A spraying drone carries 16 kg of pesticide mix in this tank, which must empty to the last drop and survive landings of 2 g. From the centre at floor level, y to the rear, four 22 mm legs pass at y = ±91, leaning inward by 20 degrees and standing at x = ±193.7 at z = 468, where eight M5 screws hold the tank in pairs 39 mm apart, square to the legs and 24 mm inside their axes, in welded bosses with a 12 mm shank and a 16 mm flange 2 mm thick; a 75 mm filler mouth sits at (0, -144) on a level seat at z = 483, and a 25 mm outlet at (-50, 37) opens downward at z = 230. Cross tubes of 20 mm run at y = ±91, z = 318, a pump fills the space behind the front one up to z = 346, and rotor blades fold down past the four corners; 100 tanks a year.

At 100 a year a blow mould would not pay back, so the tank is rotationally moulded in HDPE, which resists pesticides. The process gives a closed, seamless shell with a 3 mm wall, and wants generous curves: the body's outside corners are rounded to 10 mm.

The body is wide and shallow above the cross tubes. Behind the pump a narrow belly drops between the tubes to z = 230, and the outlet is in its floor. All the floors slope down towards it. Were the rear one and the belly's own level, the last film would have to be tipped out: each millimetre of it on their 340 cm² is 34 mL of mix. So the rear floor rises by 5.3 mm in 89 to the rear, and the belly's by 9 mm over the 163 mm to its far end and by 3.5 mm over the 63 mm to its near one; that is 3 degrees or more. Only a 42 mm flat round the outlet stays level, 1.5 mm below them, as the seat of its fitting. The slopes cost about 0.16 L and leave some 16.2 L, enough for the 16 kg of mix. The plan's corners are cut off, by up to 66 mm, for the folded blades.

The mould parts at z = 446, where the tank is widest, and both halves draw from there. Just above that line the sides lean in by 20 degrees, so the screw seats face the legs squarely. At 2 g the mix and the tank's own 1.3 kg load the eight screws with about 340 N. The centre of mass lies some 25 mm behind the middle, so the rear four take 64% of it, about 54 N each. Ribs stiffen the top. The filler mouth, eight 12 mm boss holes and the outlet are cut after moulding.

The model, in build123d:

```python
"""Tank."""

import math
from collections import namedtuple
from functools import cache
from build123d import *

SKID_X = 360
SKID_D = 22
LEG_Y = 91
LEG_SPLAY = 20
TANK_ROUND, TANK_WALL, TANK_PARTING = 10, 3, 446
TANK_BODY = [(358, 149.4, 0.8, 180.5, 13, 56), (372, 159, -110, 192, 22, 60), (TANK_PARTING, 163.4, -183, 196, 66, 64), (466, 156.1, -146, 190, 32, 62)]
TANK_BELLY = [(254.4, 141.5, 12.65, 60.75, 6, 6), (336, 150, 5, 65, 6, 6), (384, 155, -16, 140, 6, 6)]
TANK_SUMP = [(240, 21, 16, 58, 6, 6), (262, 23, 15, 59, 6, 6)]  # level, round the outlet
# The sloped floors, at the rear and on both sides of the sump: each lobe's place, its tilt, and its rows from there.
TANK_SLOPES = [((0, 88, 350), (3.4, 0, 0), [(0, 144, -18, 89, 4, 52), (14, 148, -20, 94, 4, 52)]),
               ((53, 37, 245.8), (0, -3.2, 0), [(0, 86, -20, 20, 4, 4), (14, 88, -20.5, 20.5, 4, 4)]),
               ((-103, 37, 243), (0, 3.2, 0), [(0, 36, -20, 20, 4, 4), (14, 38, -20.5, 20.5, 4, 4)])]
TANK_FRONT = [(451, 152, -138, -30, 40, 4), (470, 144, -106, -46, 20, 4)]
TANK_REAR = [(451, 152, 54, 184, 4, 58), (474, 144, 68, 176, 4, 52)]
TANK_RIDGE = [(448, 94, -181, -20, 12, 18), (468, 72, -154, -33, 8, 16), (475, 62, -70, -40, 6, 14)]
TANK_RIBS, TANK_RIB = (-88, -30, 30, 88), [(455, 20, -62, 86, 3, 3), (469, 8, -56, 80, 2, 2)]
FILLER_Y = -144
FILLER_BOSS = 92
FILLER_FLARE = 18
FILLER_SHOULDER = 483
FILLER_MOUTH = 75
OUTLET_AT = (-50, 37)
OUTLET_D = 25
TANK_BOSS_D, TANK_BOSS_FLANGE = 12, (16, 2)
TANK_CLAMP_Z = 468
TANK_STANDOFF = 24
TANK_SCREW_Y = 19.5
PITCH = {2.5: 0.45, 3: 0.5, 4: 0.7, 5: 0.8, 6: 1, 8: 0.75}
UP = (0, 0, 1)
DOWN = (0, 0, -1)
PY = (0, 1, 0)
BASE = (Align.CENTER, Align.CENTER, Align.MIN)
SIDES = (-1, 1)
Drilling = namedtuple("Drilling", "at along d depth kind through lead", defaults=("drill", True, 0))


def sin(a):
    return math.sin(math.radians(a))


def cos(a):
    return math.cos(math.radians(a))


def outline(points, plane=Plane.XY):
    """A face through corners (u, v) or (u, v, radius)."""
    corners = [Vector(p[0], p[1]) for p in points]
    ends = []
    for k, (p, c) in enumerate(zip(points, corners)):
        a, b = (corners[k - 1] - c).normalized(), (corners[(k + 1) % len(corners)] - c).normalized()
        r, half = p[2] if len(p) > 2 else 0, math.acos(a.dot(b)) / 2
        ends.append((c + a * (r / math.tan(half)), c + (a + b).normalized() * (r / math.sin(half) - r), c + b * (r / math.tan(half))) if r else (c, c, c))
    edges = []
    for (start, middle, end), following in zip(ends, ends[1:] + ends[:1]):
        if (end - start).length > 1e-6:
            edges.append(Edge.make_three_point_arc(start, middle, end))
        if (following[0] - end).length > 1e-6:
            edges.append(Edge.make_line(end, following[0]))
    return plane * Face(Wire(edges))


def rod(at, along, d, length, mode=Mode.ADD):
    with Locations(Plane(at, z_dir=along)):
        Cylinder(d / 2, length, align=BASE, mode=mode)


def core_depth(hole):
    """How deep the drill goes under a blind thread."""
    return hole.depth + 2.5 * PITCH[hole.d]


def drill(holes):
    """Cuts the holes from the part that is being built."""
    tools = []
    for h in holes:
        r = h.d / 2
        wall = [(r + h.lead, 0), (r, h.lead)] if h.lead else [(r, 0)]
        core = [(r - PITCH[h.d] / 2, z) for z in (h.depth, core_depth(h))] if h.kind == "tap" and not h.through else []
        shape = [(0, 0), *wall, (r, h.depth), *core, (0, core[-1][1] if core else h.depth)]
        tools.append(Plane(h.at, z_dir=h.along).location * Solid.revolve(outline(shape, Plane.XZ), 360, Axis.Z))
    add(tools, mode=Mode.SUBTRACT)


def leg_x(z):
    return SKID_X - (z - SKID_D / 2) * sin(LEG_SPLAY) / cos(LEG_SPLAY)


def tank_lobe(rows, skin, x=0):
    """A faceted core with a rounded skin over it."""
    with BuildPart() as lobe:
        loft([outline([(x + s * u, v) for s in SIDES for u, v in ((w - cr, y1), (w, y1 - cr), (w, y0 + cf), (w - cf, y0))[::s]], Plane.XY.offset(z)) for z, w, y0, y1, cf, cr in rows], ruled=True)
        offset(amount=skin, kind=Kind.ARC)
    return lobe.part


@cache
def tank_body(inset):
    """The tank as a solid, inset from its outside."""
    skin = TANK_ROUND - inset
    with BuildPart() as body:
        add([tank_lobe(rows, skin) for rows in (TANK_BODY, TANK_FRONT, TANK_REAR, TANK_RIDGE, TANK_BELLY)] + [tank_lobe(TANK_RIB, skin, x) for x in TANK_RIBS]
            + [tank_lobe(TANK_SUMP, skin, OUTLET_AT[0])] + [Pos(*at) * Rot(*tilt) * tank_lobe(rows, skin) for at, tilt, rows in TANK_SLOPES])
        for z, less in ((TANK_PARTING + 1, inset), (FILLER_SHOULDER - 2.5 - inset / 2, inset), (FILLER_SHOULDER - inset, 2.5 + inset / 2)):
            flare = FILLER_FLARE * (FILLER_SHOULDER - z) / (FILLER_SHOULDER - TANK_PARTING)
            with BuildSketch(Plane((0, FILLER_Y + 0.95 * flare, z), PY, UP)):
                Circle(FILLER_BOSS / 2 + flare - less)
        loft(ruled=True)
    return body.part


def tank_boss(sx, sy, t):
    """Where a threaded boss sits in the tank's side, and the way in."""
    reach = TANK_STANDOFF + TANK_BOSS_FLANGE[1]
    return (sx * (leg_x(TANK_CLAMP_Z) - reach * cos(LEG_SPLAY)), sy * LEG_Y + t * TANK_SCREW_Y, TANK_CLAMP_Z - reach * sin(LEG_SPLAY)), (-sx * cos(LEG_SPLAY), 0, -sin(LEG_SPLAY))


TANK_FLOOR = TANK_SUMP[0][0] - TANK_ROUND
TANK_HOLES = [Drilling(*tank_boss(sx, sy, t), TANK_BOSS_D, TANK_WALL + 2) for sx in SIDES for sy in SIDES for t in SIDES] + [Drilling((*OUTLET_AT, TANK_FLOOR), UP, OUTLET_D, TANK_WALL + 2)]


@cache
def make_tank():
    with BuildPart() as tank:
        add(tank_body(0))
        add(tank_body(TANK_WALL), mode=Mode.SUBTRACT)
        rod((0, FILLER_Y, FILLER_SHOULDER), DOWN, FILLER_MOUTH, 2 * TANK_WALL, Mode.SUBTRACT)
        drill(TANK_HOLES)
    return tank.part


result = make_tank()
```
